- One of two identical gripper fingers that face each other, the second turned half round. Each rides on a sliding bar and carries a rubber pad.
- Datum, with an 18 mm round handle held: x forward from the bar's front face, y outward from the grip's centre, z up from the gripper's mid-plane.
- The bar's front face spans z = 4.5 to 12.5 mm. It has M2.5 threads at y = 21 and 27 mm, z = 9.5 mm.
- A fixed plate 3 mm thick covers the front up to z = 6.25 mm, across the full width. The finger slides past it.
- Pad: 20 × 24 mm, 2 mm thick, bonded on and centred on z = 0, gripping face at y = 8.7 mm.
- A cable leaves the handle between x = 31 and 35 mm; stay behind it.
- Grip force 70 N at the pad. The pads must be able to close fully.
- People are close by. 2,000 a year.

The bar sits above the mid-plane, but the pad must be centred on it, with a fixed plate in between. So the finger is cranked: a small foot on the bar, and a jaw that starts 5 mm forward and passes the 3 mm plate with 2 mm to spare.

The foot is 6 mm high and starts at z = 6.5 mm, 0.25 mm above the plate's edge. The jaw is 6 mm thick, 25 mm high and ends at x = 30 mm, short of the cable. Its inner face at y = 10.7 mm leaves room for the 2 mm pad. The tip's edges and the jaw's two long outer edges are rounded 2 mm for people's sake: left sharp, the long ones could cut a hand that the finger meets as it opens. The foot's front and end edges are rounded 0.5 mm, as the screws' 4.5 mm heads leave only 0.75 mm above and below them. All other outside edges are broken 0.5 mm by hand before painting; more would undercut the pad, which ends 0.5 mm from the jaw's upper and lower edges.

The weakest section is the 5 × 6 mm foot at its first screw hole. With 70 N at the pad's far corner, x = 28 mm and z = -12 mm, it bends to about 140 + 57 = 197 MPa, with the foot's rounded edges taken off. 6061-T6 yields near 275 MPa.

I saw it from flat bar, mill it and paint it. No tooling is needed.

The model, in build123d:

```python
"""Finger, in the brief's datum: the foot lies on the sliding bar (the rack), and the jaw reaches across the fixed plate (the keeper)."""

import math
from build123d import *

CLEAR = {2: 2.4, 2.5: 2.9, 3: 3.4, 4: 4.5, 5: 5.5, 6: 6.6, 8: 9}
MODULE = 0.5
PINION_TEETH = 20
RACK = 8
PINION_R = MODULE * PINION_TEETH / 2
RACK_Z = PINION_R - MODULE + RACK / 2
KEEPER_H = 12.5
JAW_Y = 10.7
JAW_T = 6
JAW_L = 30
FINGER_FOOT = 31
FINGER_FOOT_T = 5
FINGER_SCREWS = (21, 27)
FINGER_FOOT_Z = KEEPER_H / 2 + 0.25
FINGER_SCREW_Z = 9.5
END_R = 2
FOOT_R = 0.5  # leaves the screws' heads a flat seat
DOWN = (Align.CENTER, Align.CENTER, Align.MAX)


def drill(places, d, depth, point=False, above=0):
    """Holes down the z of each place, begun `above` it."""
    with Locations(*places):
        with Locations((0, 0, above)):
            Cylinder(d / 2, depth + above, align=DOWN, mode=Mode.SUBTRACT)
        if point:
            with Locations((0, 0, -depth)):
                Cone(0, d / 2, d / 2 / math.tan(math.radians(59)), align=DOWN, mode=Mode.SUBTRACT)


def finger_screws(x):
    return [Pos(x, y, FINGER_SCREW_Z) * Rot(0, 90, 0) for y in FINGER_SCREWS]


top, foot_z = RACK_Z + RACK / 2, FINGER_FOOT_Z
with BuildPart() as finger:
    with Locations((0, JAW_Y + JAW_T, foot_z)):  # the foot beside the jaw, rounded at its front and its end
        Box(FINGER_FOOT_T, FINGER_FOOT - JAW_Y - JAW_T, top - foot_z, align=Align.MIN)
    fillet([edge for edge in finger.edges() if (edge @ 0.5).X > FOOT_R and (edge @ 0.5).Y > JAW_Y + JAW_T + FOOT_R], FOOT_R)
    with Locations((0, JAW_Y, foot_z)):  # the foot behind the jaw
        Box(FINGER_FOOT_T, JAW_T, top - foot_z, align=Align.MIN)
    with BuildPart() as jaw:  # rounded at its tip and along its outer side; all edges left sharp here are broken 0.5 by hand
        with Locations((FINGER_FOOT_T, JAW_Y, -top)):
            Box(JAW_L - FINGER_FOOT_T, JAW_T, 2 * top, align=Align.MIN)
        fillet([*jaw.faces().sort_by(Axis.X)[-1].edges(), *jaw.edges().filter_by(Axis.X).group_by(Axis.Y)[-1]], END_R)
    drill(finger_screws(FINGER_FOOT_T), CLEAR[2.5], FINGER_FOOT_T)

result = finger.part
```
